Four uprights join the bottom and top plates of a robot's base frame. The arm stands on the top plate, so any sway shows, enlarged, at its tool.

- Distance between the plates: 98 mm.
- Bottom plate 5 mm thick, with an M5 x 16 countersunk screw from below on the upright's axis.
- Top plate 12 mm thick, with an M5 x 20 countersunk screw from above on the same axis.
- Load on each: 220 N of pull or push, and 92 N sideways when the arm swings.
- Sideways movement between its ends: no more than 0.02 mm.
- Dry indoor air.
- 600 a year.

Stiffness decides the diameter, not strength. With both ends clamped, a 20 mm steel bar moves 92 × 98³ / (12 × 210,000 × 7,854) = 0.004 mm. A 10 mm bar would move sixteen times as far, 0.07 mm, and miss the limit.

The shape is a plain length of bright bar, sawn, faced to 98 mm and tapped at both ends. Free-cutting steel suits the two deep threads, and zinc plating keeps off rust.

Each end has 13 mm of full M5 thread. The lower screw enters by 11 mm and the upper by 8 mm, so neither reaches the end of its thread. A 0.5 mm chamfer takes off the sharp edges, and the wide end faces seat squarely on the plates.

The part in CadQuery (millimetres):

```python
"""Post."""

import cadquery as cq

FOOT_H = 2
PLINTH_T = 5
FLOOR_Z = FOOT_H + PLINTH_T
TOP_Z = 117
TOP_T = 12
POST_D = 20
POST_CHAMFER = 0.5
PITCH = {2: 0.4, 2.5: 0.45, 3: 0.5, 4: 0.7, 5: 0.8, 6: 1, 8: 1.25}


def turned(*profile):
    """A body of revolution about Z from (radius, z) corners."""
    return cq.Workplane("XZ").polyline(profile).close().revolve(360, (0, 0, 0), (0, 1, 0))


def blind_tap(d, length):
    r, core = d / 2, (d - PITCH[d]) / 2
    depth = round(length + 3 * PITCH[d], 1)
    return turned((0, 0), (r, 0), (r, -length), (core, -length), (core, -depth), (0, -depth - 0.6 * core))


POST_LONG = TOP_Z - TOP_T - FLOOR_Z

tap = blind_tap(5, 13)

post = (
    cq.Workplane("XY")
    .circle(POST_D / 2)
    .extrude(POST_LONG)
    .edges("%CIRCLE")
    .chamfer(POST_CHAMFER)
    .cut(tap.translate((0, 0, POST_LONG)))
    .cut(tap.rotate((0, 0, 0), (1, 0, 0), 180))
)

result = post
```
